Top shell of a solar pool robot. Datum: centre line, amidships (aft positive), keel; mm.

- Solar laminate 402 × 321 × 3, 730 g, on 0.8 foam tape, centred at y 22. It falls 5° aft; its face is 201.5 high at y 0 and must lie flush. Its back needs air.
- Frame below: aft of y −178 they meet at height 186 − 0.054y, and 0.35 higher at the screws; ahead of it the frame's plate lies at 174, inside the shell. Its screw holes are at (±58, −230), there 203 high, and at (±120, −171), (±120, 20), (±140, 235).
- Two hulls under the sides: from y −195 to −101 the shell comes down to their tops, 163 high in front and 157 at the rear, with a gap of at least 0.3. Behind that the frame has a hand-hold on each side.
- In the nose: a button 42 × 21 that slides fore and aft; two sensor bezels 87 × 28; two corner lights; above them a key pad 62 × 19 at y −203, seated 217 high.
- A key board 96 × 26 hangs under the pad at 208 and is potted. Two sensor cups hang beside it. The board's screw holes are at (±41, −203); the cups' are at (±91.5, −198.5) and (±144.5, −198.5), where they meet the shell 208 high.
- Full sun, pool water, −20 to 70 °C; fitted at 20 °C.
- At most 250 high.
- 50,000 a year.

Years of sun on a visible shell point to ASA. At 50,000 a year one injection mould pays, with slides for the openings in nose and sides. The wall is 3 mm. Three places need care to leave the mould cleanly. The front wall of the laminate's bed leans 5° aft with the laminate, so with 4° of taper it would overhang by 1°, or 0.07 mm; it has 6°, which leaves 1° of draft. Windows cut square to the laminate would overhang by 5° at their front ends, or 0.3 mm, and their sides would have no draft; they are cut straight up, with 1° all round. The notch in the top edge of the button's window widens upward by 1° too.

The laminate lies in a bed whose floor is 3.8 mm below its face, which is its own 3 mm plus the tape. The bed's wall ends level with the face, so the laminate lies flush with the edge of its bed. From there a bevel rises to a rim about 1 mm above the face at the sides, 3 mm at the stern and 5 mm at the nose. Water runs aft, and behind a closed rim it would stand about 2 mm deep at the stern edge. So two channels 20 mm wide lead out through the stern rim, 65 mm to each side of the middle. They lie 0.5 mm below the face, to drain it even if the tape gives a little, and have 3 mm of wall under them. Only the gap round the laminate still holds water. The bed's floor is 405.6 × 324.6 mm, which leaves 1.8 mm all round. ASA shrinks about 75 millionths per kelvin more than the laminate: over 402 mm and 40 K of frost that is 1.2 mm, or 0.6 mm at each end.

Four windows in the bed, two of 126 × 170 mm in front and two of 126 × 176 mm behind, air the laminate's back and save plastic. A rim and a cross remain for the tape. The sprue sits in the middle of the cross, where the laminate hides its mark.

Bosses 6.4 mm thick with 2.4 mm pilots take screws from below, so none show. A thin wall under the key pad forms a well for the potting resin. Two ribs beside the button's window stop the button's lugs.

The model, in FreeCAD:

```python
"""Deck."""

import math
import FreeCAD as App
import Part
from FreeCAD import Vector

WALL = 3.0  # large shells
DRAFT, SEAT_DRAFT = 0.7, 0.55
SEAM = 0.3  # gap between two shells
SPRUE_HOLE = 5  # left where a sprue is drilled out
PILOT = 2.4
BOSS = 6.4
SHEER = [(-330, 168), (-225, 164.5), (-180, 163), (-138, 160), (-85, 156), (34, 147), (143, 138), (213, 131), (330, 118)]
SHEER_X, SHEER_DRAFT = 212, 1.5
CREASE = [(0, -246, 5), (60, -244.5, 5), (105, -241, 6), (137, -236, 8), (158, -228, 13), (173, -212, 17), (183, -186, 16), (189, -148, 14), (192, -83, 12), (192, 15, 9),
          (189, 105, 6), (185, 175, 3.5), (179, 209, 3), (167, 229, 3), (148, 242, 3), (118, 249, 3), (62, 253, 3), (0, 254, 3)]
CREASE_PLANE, SEAM_PLANE, PANEL_PLANE = (196, 0.06), (186, 0.054), (201.5, 0.088)  # height at y = 0, fall toward the stern
CROWN = [(186, -237.5, 250.5, (201.5, 0.072), 1.8), (173, -220, 242, (204.5, 0.083), 2.4), (157, -198, 229, (206, 0.091), 2.9), (136, -172, 210, (205, 0.095), 0)]
SKIRT_FOOT = 100
CHIN_Z = 171
STEP_Y = -178
HANDLE_Y = (-101, 91)
PANEL = [(158.5, -178, 14), (162, -100, 900), (162, 150, 900), (159, 221, 16), (86, 224.5, 900), (-86, 224.5, 900), (-159, 221, 16), (-162, 150, 900), (-162, -100, 900), (-158.5, -178, 14), (-85, -180.5, 900), (85, -180.5, 900)]
PANEL_T, TAPE_T, LEDGE, CROSS_Y = 3, 0.8, 12, 20
DRAIN_X, DRAIN_W, DRAIN_DEEP = 65, 20, 0.5  # channels through the stern rim; their depth is under the laminate's face
DECK_SCREWS = [(58, -230, 203), (120, -171, None), (120, CROSS_Y, None), (140, 235, None)]  # x, y, height if in a well
DECK_PAD = 3.7  # the frame's thickness under these screws
BEZEL = [(76, 178.5, 6), (163, 178.5, 5), (154, 206.5, 12), (81, 206.5, 11)]
BEZEL_SEAM = (0.5, 0.3)  # width and depth of the lines from each bezel down to the deck's edge
LIGHT = [(-212, 204.5), (-211, 203), (-161, 199), (-164, 206.5), (-166, 207.5), (-210.5, 211), (-212, 209.5)]
KEY_Y, KEYS, KEY_SEAT_Z, KEY_BOARD_Z, KEY_SCREW_X = -203, (62, 19), 217, 208, 41
BOARD_T = 1.6
KEY_BOARD, KEY_RESIN_Z = (96, 26), 202.7  # it is potted in a well of the deck, down to this height
SENSOR_BOARD_AT = (118, -198.5, 204.4)
SENSOR_SCREW_X = 26.5
CUP_WALL = 1.6
CUP_POST = 2
POT_GAP = 0.6
POT_RIM = 0.5
BUTTON_W = 42
BUTTON_Z = (195, 216)
BUTTON_BACK = -226


def tan(degrees):
    return math.tan(math.radians(degrees))


def both(rows):
    """Places on the left side, and their mirror images."""
    return [(side * row[0], *row[1:]) for side in (1, -1) for row in rows]


def along(rows, at):
    """The row at a station between the given ones, on curves that never overshoot them."""
    steps = [b[0] - a[0] for a, b in zip(rows, rows[1:])]
    rates = [[(v - u) / h for u, v in zip(a[1:], b[1:])] for a, b, h in zip(rows, rows[1:], steps)]
    slopes = [rates[0], *([2 * p * q / (p + q) if p * q > 0 else 0 for p, q in zip(a, b)] for a, b in zip(rates, rates[1:])), rates[-1]]
    k = min(max(sum(row[0] <= at for row in rows) - 1, 0), len(steps) - 1)
    h = steps[k]
    t = (at - rows[k][0]) / h
    return [(1 + 2 * t) * (1 - t) ** 2 * a + t * (1 - t) ** 2 * h * p + t * t * (3 - 2 * t) * b + t * t * (t - 1) * h * q
            for a, b, p, q in zip(rows[k][1:], rows[k + 1][1:], slopes[k], slopes[k + 1])]


def spot(axis, u, v, w):
    """The point at w on an axis; u and v are the other two coordinates, in the order x, y, z."""
    return Vector(*{"x": (w, u, v), "y": (u, w, v), "z": (u, v, w)}[axis])


def outline(axis, corners, w, grow=0.0):
    """A closed wire through corners (u, v) or (u, v, radius), moved outward by grow."""
    points = [Vector(c[0], c[1], 0) for c in corners]
    hand = math.copysign(1, sum(a.cross(b).z for a, b in zip(points, points[1:] + points[:1])))
    runs = []
    for k, corner in enumerate(corners):
        here = points[k]
        into, out = (here - points[k - 1]).normalize(), (points[(k + 1) % len(points)] - here).normalize()
        turn = math.atan2(into.cross(out).z, into.dot(out))
        here = here + Vector(into.y + out.y, -into.x - out.x, 0) * (hand * grow / (1 + into.dot(out)))
        if len(corner) == 2:
            runs.append([here])
            continue
        radius = max(corner[2] + grow * hand * math.copysign(1, turn), 0.2)
        leg = radius * math.tan(abs(turn) / 2)
        runs.append([here - into * leg, here + (out - into).normalize() * (radius / math.cos(turn / 2) - radius), here + out * leg])
    runs = [[spot(axis, p.x, p.y, w) for p in run] for run in runs]
    edges = []
    for run, following in zip(runs, runs[1:] + runs[:1]):
        if len(run) == 3:
            edges.append(Part.Arc(*run).toShape())
        edges.append(Part.LineSegment(run[-1], following[0]).toShape())
    return Part.Wire(edges)


def prism(axis, corners, start, end, draft=0.0, grow=0.0):
    """An outline extruded along an axis; draft narrows it toward its end."""
    first = outline(axis, corners, start, grow)
    if not draft:
        return Part.Face(first).extrude(spot(axis, 0, 0, end - start))
    return Part.makeLoft([first, outline(axis, corners, end, grow - abs(end - start) * tan(draft))], True, True)


def rect(u0, u1, v0, v1, radius=0):
    return [(u, v, radius) if radius else (u, v) for u, v in ((u0, v0), (u1, v0), (u1, v1), (u0, v1))]


def patch(u, v, width, height, radius=0):
    return rect(u - width / 2, u + width / 2, v - height / 2, v + height / 2, radius)


def post(axis, u, v, d, start, end, draft=0.0):
    """A round post of diameter d at its start; draft narrows it toward its end."""
    base, way, length = spot(axis, u, v, start), spot(axis, 0, 0, end - start), abs(end - start)
    if draft:
        return Part.makeCone(d / 2, d / 2 - length * tan(draft), length, base, way)
    return Part.makeCylinder(d / 2, length, base, way)


def boss(axis, u, v, face, root):
    return post(axis, u, v, BOSS, face, root, -DRAFT)


def pilot(axis, u, v, face, end):
    """The hole in a boss for a thread-forming screw, with its lead-in."""
    way = math.copysign(1, end - face)
    return post(axis, u, v, PILOT, face, end, SEAT_DRAFT).fuse(post(axis, u, v, PILOT + 0.7, face - way * 0.1, face + way * 0.45, 45))


def level(plane, y):
    return plane[0] - plane[1] * y


def mirrored(shape):
    return shape.mirror(Vector(0, 0, 0), Vector(1, 0, 0))


def sheer(y, x=SHEER_X):
    return along(SHEER, y)[0] - (SHEER_X - x) * tan(SHEER_DRAFT)


def spline(points, first, last, knots):
    """A cubic spline through points at the given knots, with its derivatives at both ends."""
    start = points[0] + first * ((knots[1] - knots[0]) / 3)
    end = points[-1] - last * ((knots[-1] - knots[-2]) / 3)
    padded = [knots[0], *knots, knots[-1]]
    # each inner point is a weighted mean of three poles: eliminate forward, then solve backward
    rows, value, ratio = [], start, 0.0
    for i in range(1, len(points) - 1):
        a, b, c, d, e = padded[i - 1:i + 4]
        low = (d - c) ** 2 / ((d - b) * (d - a))
        high = (c - b) ** 2 / ((d - b) * (e - b))
        pivot = 1 - low - high - low * ratio
        value, ratio = (points[i] - value * low) * (1 / pivot), high / pivot
        rows.append((value, ratio))
    poles = [end]
    for value, ratio in reversed(rows):
        poles.append(value - poles[-1] * ratio)
    poles = [points[0], start, *reversed(poles), points[-1]]
    curve = Part.BSplineCurve()
    curve.buildFromPolesMultsKnots(poles, [4] + [1] * (len(knots) - 2) + [4], knots, False, 3)
    return curve.toShape()


def ring(points):
    """A closed smooth wire, symmetric about x = 0, through the points of its left half."""
    run = [0.0]
    for a, b in zip(CREASE, CREASE[1:]):
        run.append(run[-1] + math.dist(a[:2], b[:2]))
    halves = [(points, 1), ([Vector(-p.x, p.y, p.z) for p in points], -1)]
    return Part.Wire([spline(half, Vector(way, 0, 0), Vector(-way, 0, 0), run) for half, way in halves])


def crease_points(inset):
    """Points of the crease moved inward, each with the way in which the skirt falls from it."""
    plan = [Vector(x, y, 0) for x, y, _ in CREASE]
    plan = [Vector(-plan[1].x, plan[1].y, 0), *plan, Vector(-plan[-2].x, plan[-2].y, 0)]
    for before, here, after, (_, _, lean) in zip(plan, plan[1:], plan[2:], CREASE):
        way = ((here - before).normalize() + (after - here).normalize()).normalize()
        out = Vector(way.y, -way.x, 0)
        p = here - out * (inset * 0.96)
        yield Vector(p.x, p.y, level(CREASE_PLANE, p.y) - 0.35 * inset), out * tan(lean) - Vector(0, 0, 1)


def skirt(inset=0.0):
    """The superstructure from under the hulls' tops up to the crease."""
    points = list(crease_points(inset))
    return Part.makeLoft([ring([p + fall * (p.z - SKIRT_FOOT) for p, fall in points]), ring([p for p, _ in points])], True, True)


def cabin(inset=0.0):
    """Skirt and crown as one body."""
    half, nose, stern = max(c[0] for c in CREASE), CREASE[0][1], CREASE[-1][1]
    rings = [ring([p for p, _ in crease_points(inset)])]
    for (wide, fore, aft, plane, droop), share in zip(CROWN, (0.55, 0.25, 0.1, 0)):
        wide, fore, aft = wide - share * inset, fore + share * inset, aft - share * inset
        plan = [(x * wide / half, fore + (y - nose) * (aft - fore) / (stern - nose)) for x, y, _ in CREASE]
        rings.append(ring([Vector(x, y, level(plane, y) - droop * (x / wide) ** 2 - inset * math.sqrt(1 - share**2)) for x, y in plan]))
    below = sorted(skirt(inset).Faces, key=lambda f: f.CenterOfMass.z)
    above = sorted(Part.makeLoft(rings, True, False, False, 8).Faces, key=lambda f: f.Area)
    skin = Part.makeCompound(below[:-1] + above[:-1])
    skin.sewShape()
    return Part.makeSolid(skin.Shells[0])


PANEL_PLACE = App.Placement(Vector(0, 0, PANEL_PLANE[0]), App.Rotation(Vector(1, 0, 0), -math.degrees(math.atan(PANEL_PLANE[1]))))


def panel_recess(grow=0.0):
    """The laminate's bed, and the bevel that rises from it to the rim."""
    # the bed tapers by 6 degrees, since its front wall leans 5 degrees aft
    wires = [outline("z", PANEL, w, g + grow) for w, g in ((-PANEL_T - TAPE_T - grow, 0.3), (-0.4 * grow, 0.7 + 0.15 * grow), (12, 13))]
    return Part.makeLoft(wires, True, True).transformed(PANEL_PLACE.toMatrix())


def drains(grow=0.0):
    """Channels that let water off the laminate's stern edge."""
    return [prism("z", patch(x, 250, DRAIN_W, 60), -DRAIN_DEEP - grow, 10, -1, grow).transformed(PANEL_PLACE.toMatrix()) for x in (DRAIN_X, -DRAIN_X)]


def open_fields():
    """Under the laminate, between ledge and cross"""
    edge, fore, aft = PANEL[1][0] - LEDGE - 3, PANEL[0][1] + LEDGE + 3, PANEL[3][1] - LEDGE
    return [rect(side * 20, side * edge, y0, y1, 10) for side in (1, -1) for y0, y1 in ((fore, CROSS_Y - 12), (CROSS_Y + 12, aft))]


def deck_windows():
    """Cut straight up and wider toward the top, so that they leave the mould."""
    return [prism("z", field, 228, 170, 1) for field in open_fields()]


def under_deck():
    """What lies under the lower edge of the deck: chin, hull tops, the handle's front edge, the seam to the frame."""
    y = HANDLE_Y[0]
    edge = [(-290, CHIN_Z + 5), (-203, CHIN_Z, 6), (-195, sheer(-195) + SEAM, 6), (-150, sheer(-150) + SEAM, 600), (y, sheer(y) + SEAM), (y + 5, level(SEAM_PLANE, y + 5), 13), (290, level(SEAM_PLANE, 290))]
    return prism("x", edge + [(290, 60), (-290, 60)], -240, 240)


def deck_seats():
    """x, y and the height at which frame and deck meet, for each screw between them."""
    return [(x, y, z or level(SEAM_PLANE, y) + (DECK_PAD - WALL) / 2) for x, y, z in both(DECK_SCREWS)]


def button_window():
    return [prism("y", rect(-BUTTON_W / 2 - 0.3, BUTTON_W / 2 + 0.3, BUTTON_Z[0] - 0.3, BUTTON_Z[1] + 0.3, 3.3), -229, -290, -0.5),
            prism("z", rect(-18, 18, -245, -231, 4), BUTTON_Z[1] - 1, 230, -1)]


def bezel_windows():
    return [prism("y", corners, -220, -290, -0.5) for corners in (BEZEL, [(-c[0], *c[1:]) for c in BEZEL])]


def light_windows():
    """Tapered, so that the windows seat in them from outside."""
    return [prism("x", LIGHT, side * 162, side * 240, -3, -1) for side in (1, -1)]


def key_window():
    return prism("z", patch(0, KEY_Y, *KEYS, 6), KEY_SEAT_Z - 0.01, 230, -1)


def bezel_seams():
    wide, deep = BEZEL_SEAM
    body = skirt(deep)
    lines = [prism("y", rect(x - wide / 2, x + wide / 2, CHIN_Z - 1, BEZEL[0][1] + 7), -215, -270).cut(body) for x in (BEZEL[0][0] + 1, BEZEL[1][0] - 3)]
    return lines + [mirrored(line) for line in lines]


KEY_WELL = patch(0, KEY_Y, KEY_BOARD[0] + 2 * POT_GAP, KEY_BOARD[1] + 2 * POT_GAP, 2 + POT_GAP)
CUP_TOP = SENSOR_BOARD_AT[2] + CUP_POST + CUP_WALL


def nose_board_screws():
    """x, y and the height of the deck's boss: for the key board, and for the cups of the sensor boards."""
    x, y, _ = SENSOR_BOARD_AT
    return both([(KEY_SCREW_X, KEY_Y, KEY_BOARD_Z + BOARD_T)]), both([(x + way * SENSOR_SCREW_X, y, CUP_TOP) for way in (1, -1)])


def band(corners, inner, outer, start, end, draft):
    """A wall round an outline, thinner toward its end."""
    return prism("z", corners, start, end, draft, outer).cut(prism("z", corners, start, end, -draft, inner))


deck = cabin().cut(cabin(WALL).cut([panel_recess(WALL), *drains(WALL)]))
deck = deck.cut(under_deck())

inner = cabin(WALL / 2)
keys, cups = nose_board_screws()
seats = deck_seats() + keys + cups
inside = [boss("z", x, y, z, 228) for x, y, z in seats]
inside.append(band(KEY_WELL, 0, 1.5, KEY_RESIN_Z - POT_RIM, 228, -SEAT_DRAFT))
inside.append(prism("z", patch(0, KEY_Y, KEYS[0] + 5, KEYS[1] + 5, 8), KEY_SEAT_Z, 228, -1))
for side in (1, -1):  # ribs beside the button stop its lugs
    inside.append(prism("z", rect(side * (BUTTON_W / 2 + 0.7), side * (BUTTON_W / 2 + 2.4), -255, BUTTON_BACK - 3.12), BUTTON_Z[0] + 1, 225, -0.5))
deck = deck.fuse([shape.common(inner) for shape in inside]).removeSplitter()

deck = deck.cut([panel_recess(), *drains(), key_window(), *deck_windows(), *button_window(), *bezel_windows(), *light_windows()])
deck = deck.cut(bezel_seams())
deck = deck.cut(post("z", 0, CROSS_Y, SPRUE_HOLE, SEAM_PLANE[0], PANEL_PLANE[0]))
deck = deck.cut([pilot("z", x, y, z, z + (8.8 if y < STEP_Y else 7.2)) for x, y, z in seats])

result = deck
Part.show(result)
```
